- Job: carries the wrist of a robot arm and turns about its own length on a round hub.
- Datum: the hub's end face (z = 0) and its axis.
- Hub: Ø91.98, from z = −25 to 0, with twelve radial M4 threads at z = −16 and a radial slot 6.05 wide at radius 40.5. The link before it ends at z = −42.
- Wrist axis: crosses the hub's axis at right angles at z = 185.
- Wrist drive: seats 52 mm to one side of the hub's axis, facing it. It has a Ø66 pilot and ten M3 on Ø74, where a Ø3 dowel and two M3 screw ends also stand out of its face, by 4 and 1 mm; its Ø55 brake and board reach 62 mm behind the seat.
- Loads: 70 N m peak about either axis; about 40 N m static bending at the hub.
- A 5.5 mm lead makes a slack turn inside, and its plugs must be reachable.
- No tool reaches the hub from inside.
- Splashes, indoors. Make 200 yearly.

The wrist drive sits beside the hub's axis, so the link starts round at the hub and bends out to one side. It is a cored sand casting in A356 with 4 mm walls, milled at the joints: the bent inside can't be milled, and 200 a year won't carry a die.

As no driver reaches the hub from inside, the forearm slides over it. A Ø92 H7 bore guides it and a 9 mm ledge stops it. Twelve countersunk holes take radial M4 screws from outside. At 70 N m each carries 70 / 0.046 / 12 = 127 N. A pressed Ø6 dowel in the hub's slot sets only the angle, and leaves centring to the bore.

At the wrist a faced ring has the Ø66 pilot bore and ten M3 threads. The lugs behind it are bored to Ø58, so the Ø55 board passes with 1.5 mm all round. A slanted opening with a ledge and four M3 threads gives access to the plugs.

The part in FreeCAD (millimetres):

```python
"""Forearm. Here the hub's end face lies at z = 205, and the wrist's axis at z = 390."""

import math
import FreeCAD as App
import Part
from FreeCAD import Vector

FOREARM = 390
SEAM = 1
J4_FACE = 163
J5_FACE = 52
J4_SINK = 12
FOREARM_ROWS = (
    (53, 158, -53, 158, 53, 0), (53, 178, -53, 178, 53, 0), (53, 203, -53, 207, 53, 0), (67, 230, -38, 241, 48, 0),
    (93, 263, 12, 276, 41, 0), (117, 307, 51, 308, 39, 0), (136, 355, 60, 329, 41, 0), (143, 397, 61, 339, 43, 0),
    (133, 428, 59, 343, 45, 0), (102, 437, 56, 344, 46, 0), (72, 436, 53, 344, 46, 0), (57, 436, 50, 344, 46, 0),
    (46, 436, 46, 344, 46, 0))
FOREARM_WALL = 4
CAP_SCREW_IN = 9.5
CAP_STATIONS = (-20, 40)
LEDGE_WIDTH, LEDGE_DEPTH, LUG = 7, 11, 10  # round a cap's mouth
LEAD = 0.5
PIN_PRESS = 0.02
FLANGE, GEAR_FOOT, OUTPUT_THICK = 4, 8, 8
WAY_PLAY = 1.5
WAY_DEPTH = 66
RING_DEPTH = 15
DOWEL_HOLE = 3.1
DOWEL_LENGTH = 8
GEAR_KEEPERS = (90, 270)
GEAR_LENGTH, GEAR_SCREW, GEAR_CIRCLE, GEAR_COUNT = 27, 3, 74, 12
HOUSING = 66
BOARD_D = 55
FOREARM_HUB_D = 92
FOREARM_HUB_THICK = 11
FOREARM_LEDGE_BORE = 68
FOREARM_LEDGE = 9
FOREARM_DOWEL_AT = 40.5
RADIAL_SCREWS, RADIAL_SEAT, RADIAL_HEIGHT = 12, 52, 38
PITCH = {3: 0.5}
CLEAR = {3: 3.4, 4: 4.5}
TAP_DRILL = {3: 2.5}
DRILL_POINT = math.tan(math.radians(20))  # of a 140 degree drill, for each mm of radius


def polar(r, angle):
    return r * math.cos(math.radians(angle)), r * math.sin(math.radians(angle))


def circle_of(d, count, start=0.0):
    return [polar(d / 2, start + 360 * k / count) for k in range(count)]


def seat(origin, x_dir, z_dir):
    """The placement of a plane, from its origin, x direction and normal."""
    return App.Placement(origin, App.Rotation(x_dir, z_dir.cross(x_dir), z_dir, "ZXY"))


# The plane that parts the cap from its link, with x toward the cap's tip
CAP_OUT = Vector(polar(1, 7)[0], 0, polar(1, 7)[1])
CAP_PLANE = seat(Vector(112, 0, FOREARM), Vector(CAP_OUT.z, 0, -CAP_OUT.x), CAP_OUT)
J4_SEAT = seat(Vector(0, 0, J4_FACE - J4_SINK), Vector(0, -1, 0), Vector(0, 0, 1))
J5_SEAT = seat(Vector(J5_FACE, 0, FOREARM), Vector(0, 0, 1), Vector(-1, 0, 0))


def chamfered(outline):
    """The corners of an outline; a third number at a corner is its chamfer."""
    points = []
    for before, corner, after in zip(outline[-1:] + outline[:-1], outline, outline[1:] + outline[:1]):
        for other in (before, after) if len(corner) == 3 else ():
            part = corner[2] / math.dist(other[:2], corner[:2])
            points.append(tuple(c + (o - c) * part for c, o in zip(corner[:2], other[:2])))
        points += [corner] * (len(corner) == 2)
    return points


def half_section(outline):
    """The face to revolve about Z, from corners (diameter, z)."""
    points = [Vector(d / 2, 0, z) for d, z in chamfered(outline)]
    return Part.Face(Part.makePolygon(points + points[:1]))


def turned(outline, plane=App.Placement()):
    return half_section(outline).revolve(Vector(0, 0, 0), Vector(0, 0, 1), 360).transformed(plane.toMatrix())


def ring(bore, outside, z0, z1):
    return [(bore, z0), (outside, z0), (outside, z1), (bore, z1)]


def drilled(d, depth, kind):
    """Diameter and depth of the drill that goes first."""
    if kind == "tap":
        return TAP_DRILL[d], depth + 2 * PITCH[d]
    return (round(d - 0.2, 1), depth + 0.8) if kind == "ream" else (d, depth)


def holes(plane, spots, z, d, depth, kind="drill", way=-1):
    """Tools for blind holes that enter at height z and run down, or up if way is 1. kind: drill, tap or ream."""
    first, deep = drilled(d, depth, kind)
    steps = [(0, -0.01), (d, -0.01), (d, depth)] + [(first, depth), (first, deep)] * (deep > depth) + [(0, deep + first / 2 * DRILL_POINT)]
    outline = [(across, z + way * along) for across, along in steps]
    return [turned(outline, plane * App.Placement(Vector(x, y, 0), App.Rotation())) for x, y in spots]


def fair(rows, k):
    """The row at place k along the cubic B-spline that the rows span."""
    i = min(int(k), len(rows) - 2)
    t = k - i
    rows = [[2 * a - b for a, b in zip(rows[0], rows[1])], *rows, [2 * a - b for a, b in zip(rows[-1], rows[-2])]]
    weights = ((1 - t) ** 3, 3 * t**3 - 6 * t * t + 4, -3 * t**3 + 3 * t * t + 3 * t + 1, t**3)
    return [sum(w * v for w, v in zip(weights, column)) / 6 for column in zip(*rows[i:i + 4])]


def clamped_spline(points, ways):
    """The cubic spline through points at the parameters 0, 1, 2 and so on, with the derivatives at its two ends."""
    last = len(points) - 1
    start, end = points[0] + ways[0] * (1 / 3), points[-1] - ways[1] * (1 / 3)
    right = [p * 6.0 for p in points[1:-1]]
    right[0] = right[0] - start * 1.5
    right[-1] = right[-1] - end * 1.5
    main = [3.5] + [4.0] * (last - 3) + [3.5]
    for i in range(1, last - 1):
        right[i] = right[i] - right[i - 1] * (1 / main[i - 1])
        main[i] -= 1 / main[i - 1]
    poles = [right[-1] * (1 / main[-1])]
    for i in range(last - 3, -1, -1):
        poles = [(right[i] - poles[0]) * (1 / main[i])] + poles
    poles = [points[0], start, *poles, end, points[-1]]
    curve = Part.BSplineCurve()
    curve.buildFromPolesMultsKnots(poles, [4] + [1] * (last - 1) + [4], [float(i) for i in range(last + 1)], False, 3)
    return curve


def pipe_section(rows, k, wall):
    """Half of the section at place k, a wall's thickness inside the skin."""
    row, behind, ahead = (fair(rows, min(max(k + step, 0), len(rows) - 1)) for step in (0, -0.05, 0.05))
    ends = [Vector(row[i], 0, row[i + 1]) for i in (0, 2)]
    inward = [Vector(ahead[i + 1] - behind[i + 1], 0, behind[i] - ahead[i]).normalize() for i in (0, 2)]
    hand = math.copysign(1, inward[0].dot(ends[1] - ends[0]))
    first, second = ends[0] + inward[0] * (wall * hand), ends[1] - inward[1] * (wall * hand)
    half, full = row[4] - wall, row[5] / 100
    points = [(first + second) * 0.5 + (first - second) * (0.5 * c) + Vector(0, half * s * (1 + full * c), 0)
              for c, s in (polar(1, 18 * j) for j in range(11))]
    ways = [Vector(0, half * way * (1 + full * way) * math.pi / 10, 0) for way in (1, -1)]
    return Part.Wire([clamped_spline(points, ways).toShape()])


def skin(rows, wall=0.0):
    """A link's outer body with its caps, or with a wall the room inside it: half is lofted, and mirrored."""
    middle, across = Vector(0, 0, 0), Vector(0, 1, 0)
    sections = [pipe_section(rows, k / 3, wall) for k in range(3 * len(rows) - 2)]
    side = Part.makeLoft(sections, False, False, False, 8).Faces[0]
    ends = [Part.Face(Part.Wire([end.Edges[0], end.Edges[0].mirror(middle, across)])) for end in (sections[0], sections[-1])]
    shell = Part.makeCompound([side, side.mirror(middle, across), *ends])
    shell.sewShape()
    body = Part.makeSolid(shell.Shells[0])
    if not body.isValid():
        body.fix(1e-7, 1e-7, 1e-3)
    return body


def slab(plane, z0, z1, across=260):
    return Part.makeBox(across, across, z1 - z0, Vector(-across / 2, -across / 2, z0)).transformed(plane.toMatrix())


def rim(body, plane):
    """Points round the line where the cap's plane meets the skin, in that plane, each with its inward normal."""
    crown = body.transformed(plane.inverse().toMatrix()).common(slab(App.Placement(), 0, 90))
    face = [f for f in crown.Faces if isinstance(f.Surface, Part.Plane)][0]
    edge = max(face.Edges, key=lambda e: e.CenterOfMass.y)
    curve = edge.Curve
    places = sorted(curve.parameter(p) for p in edge.discretize(21))
    half = [(curve.value(u), curve.tangent(u)[0]) for u in places]
    hand = math.copysign(1, half[-1][0].x - half[0][0].x)
    half = [(Vector(p.x, p.y, 0), Vector(t.y * hand, -t.x * hand, 0).normalize()) for p, t in half]
    return half + [(Vector(p.x, -p.y, 0), Vector(n.x, -n.y, 0)) for p, n in half[-2:0:-1]]


def inside_rim(line, inset):
    curve = Part.BSplineCurve()
    curve.interpolate(Points=[p + n * inset for p, n in line], PeriodicFlag=True)
    return Part.Face(Part.Wire([curve.toShape()]))


def cap_screws(line):
    line = [p + n * CAP_SCREW_IN for p, n in line[:21]]
    half = [(x, round(a.y + (b.y - a.y) * (x - a.x) / (b.x - a.x), 1))
            for x in CAP_STATIONS for a, b in zip(line, line[1:]) if (a.x - x) * (b.x - x) <= 0]
    return [(x, y * side) for x, y in half for side in (1, -1)]


def mouth(line, plane):
    """The opening under a cap, with a lug for each screw."""
    opening = inside_rim(line, LEDGE_WIDTH)
    opening.translate(Vector(0, 0, -LEDGE_DEPTH))
    opening = opening.extrude(Vector(0, 0, LEDGE_DEPTH + 5))
    for x, y in cap_screws(line):
        opening = opening.cut(Part.makeCylinder(LUG / 2, LEDGE_DEPTH + 7, Vector(x, y, -LEDGE_DEPTH - 1)))
    return opening.transformed(plane.toMatrix())


def cast_room(line):
    """The room as cast: the inner loft less the rings at the joints and the ledges under the caps."""
    room = skin(FOREARM_ROWS, FOREARM_WALL)
    room = room.cut(slab(CAP_PLANE, -LEDGE_DEPTH, 80))
    room = room.cut(turned(ring(0, 120, J4_SINK - 10, FOREARM_HUB_TOP + FOREARM_LEDGE), J4_SEAT))
    room = room.cut(turned(ring(0, 93, -RING_DEPTH, 10), J5_SEAT))
    room = max(room.Solids, key=lambda solid: solid.Volume)
    return room.fuse(mouth(line, CAP_PLANE)).removeSplitter()


FOREARM_HUB_TOP = GEAR_FOOT + GEAR_LENGTH + OUTPUT_THICK + FOREARM_HUB_THICK
FOREARM_BORE = [(0, J4_SINK - 8), (120, J4_SINK - 8), (120, J4_SINK + SEAM), (FOREARM_HUB_D, J4_SINK + SEAM, LEAD), (FOREARM_HUB_D, FOREARM_HUB_TOP),
                (FOREARM_LEDGE_BORE, FOREARM_HUB_TOP), (FOREARM_LEDGE_BORE, FOREARM_HUB_TOP + FOREARM_LEDGE + 1), (0, FOREARM_HUB_TOP + FOREARM_LEDGE + 1)]
RADIAL_PLANES = [seat(Vector(x, y, RADIAL_HEIGHT), Vector(0, 0, 1), Vector(x, y, 0).normalize())
                 for x, y in circle_of(2 * RADIAL_SEAT, RADIAL_SCREWS, 180 / RADIAL_SCREWS)]
COUNTERSINK = [(0, -8), (CLEAR[4], -8), (CLEAR[4], -2.23), (14.96, 3), (0, 3)]  # ISO 10642 M4

# The seat of a cartridge: its end face, and the pilot bore for its motor
HOLDING_BORE = [(0, -RING_DEPTH - 1), (HOUSING, -RING_DEPTH - 1), (HOUSING, 0, LEAD), (100, 0), (100, 8), (0, 8)]
# Bored through the cast lugs under a cap, so that brake and board pass them
CARTRIDGE_WAY = ring(0, BOARD_D + 2 * WAY_PLAY, -WAY_DEPTH, -RING_DEPTH)

# Two of the gear's screws end in the motor housing, and hold the cartridge together
gear_keepers = [polar(GEAR_CIRCLE / 2, a) for a in GEAR_KEEPERS]
gear_screws = [polar(GEAR_CIRCLE / 2, a) for a in range(0, 360, 360 // GEAR_COUNT) if a not in GEAR_KEEPERS]
gear_dowel = polar(GEAR_CIRCLE / 2, 1.5 * 360 / GEAR_COUNT)

# The link: its skin, less its cap and its room
forearm = skin(FOREARM_ROWS)
cap_rim = rim(forearm, CAP_PLANE)
forearm = forearm.cut(slab(CAP_PLANE, 0, 90))
forearm = forearm.cut(cast_room(cap_rim))
tools = holes(CAP_PLANE, cap_screws(cap_rim), 0, 3, 8.5, "tap")  # cap screws

tools.append(turned(FOREARM_BORE, J4_SEAT))
tools += [turned(COUNTERSINK, J4_SEAT * plane) for plane in RADIAL_PLANES]  # radial screws
tools += holes(J4_SEAT, [(0, FOREARM_DOWEL_AT)], FOREARM_HUB_TOP, 6 - PIN_PRESS, 6, "ream", 1)  # dowel

tools.append(turned(HOLDING_BORE, J5_SEAT))
tools.append(turned(CARTRIDGE_WAY, J5_SEAT))
tools += holes(J5_SEAT, gear_screws, 0, GEAR_SCREW, 2 * GEAR_SCREW + 2, "tap")  # gear screws
tools += holes(J5_SEAT, gear_keepers, 0, CLEAR[GEAR_SCREW], FLANGE)  # room for the keeper screws
tools += holes(J5_SEAT, [gear_dowel], 0, DOWEL_HOLE, DOWEL_LENGTH - FLANGE + 1)  # dowel

for tool in tools:
    forearm = forearm.cut(tool)

result = forearm.removeSplitter()
Part.show(result)
```
